A show robot's drive wheel hangs on a trailing arm that rocks about 6° on a fixed steel pin, 10 mm in diameter; we need the bearing piece between arm and pin, ten a year. Measured from the outer face of the arm, a 3 mm steel plate, the pin runs between two fork legs whose inner faces lie 38 mm inboard and 18 mm outboard. Round the pin the arm has an 18.2 mm hole and four M3 threads on a 25 mm circle, and it ends in a half round of 17 mm radius.

The wheel's tyre stands 55 mm outboard of the same face, so it tries to tilt the arm on the pin, with up to 9 N m when the wheel takes half the robot's weight. It works in hall dust, and nobody will grease it.

The tilting moment decides the shape: a short bush in a 3 mm plate would rock. This one fills the fork, 55.4 mm long with 0.3 mm of float at each end. Taking two thirds of the length as the lever, 9,000/37 gives about 243 N at each end. Spread over 18 mm of a 10 mm pin, that is 1.4 MPa, which is little for acetal.

Acetal also runs dry on steel, so it needs no grease. It is turned from bar, with a 10.1 mm bore and an 18 mm outside that passes through the arm. A flange 32 mm across and 4 mm thick lies against the arm's inboard face and stays inside its rounded end. Four screws through it keep the bush square to the plate and stop it turning, so the plate's hole doesn't wear. Chamfers of 0.6 mm in the bore lead the pin in.

The part in FreeCAD (millimetres):

```python
"""Pivot bush. z = 0 is the outer face of the arm."""

import math
import FreeCAD as App
import Part
from FreeCAD import Vector

CLEAR = {1.7: 1.9, 2: 2.2, 2.2: 2.6, 2.5: 2.7, 2.9: 3.4, 3: 3.4, 4: 4.5, 5: 5.5}
SHEET = 3
LEAD_IN = 0.4
BEARING_X = 145
PIVOT_D = 10
PIVOT_SPAN = (104, 166)
BUSH_D, BUSH_BORE, BUSH_FLANGE, BUSH_PCD, BUSH_FLOAT = 18, PIVOT_D + 0.1, (32, 4), 25, 0.3


def polar(radius, angle):
    return radius * math.cos(math.radians(angle)), radius * math.sin(math.radians(angle))


def four(circle, start=45):
    return [polar(circle / 2, start + 90 * k) for k in range(4)]


def holes(d, points, span):
    return [Part.makeCylinder(d / 2, span[1] - span[0], Vector(x, y, span[0])) for x, y in points]


def turned(*corners):
    """A body of revolution about Z through corners (diameter, z); a third number chamfers that corner."""
    flat, points = [Vector(c[0] / 2, 0, c[1]) for c in corners], []
    for k, corner in enumerate(corners):
        near = (flat[k - 1], flat[(k + 1) % len(flat)])
        points += [flat[k] + (other - flat[k]).normalize() * corner[2] for other in near] if len(corner) > 2 else [flat[k]]
    half = Part.Face(Part.makePolygon(points + [points[0]]))
    return half.revolve(Vector(0, 0, 0), Vector(0, 0, 1), 360)


PIVOT_L = PIVOT_SPAN[1] - PIVOT_SPAN[0] - 2 * SHEET

(flange, thick), start = BUSH_FLANGE, PIVOT_SPAN[0] + SHEET + BUSH_FLOAT - BEARING_X
end, seat = start + PIVOT_L - 2 * BUSH_FLOAT, -SHEET - thick
part = turned((BUSH_BORE, start, 0.6), (BUSH_D, start, LEAD_IN), (BUSH_D, seat), (flange, seat), (flange, -SHEET), (BUSH_D, -SHEET), (BUSH_D, end, LEAD_IN), (BUSH_BORE, end, 0.6))
part = part.cut(holes(CLEAR[3], four(BUSH_PCD), (seat, -SHEET)))

result = part
Part.show(result)
```
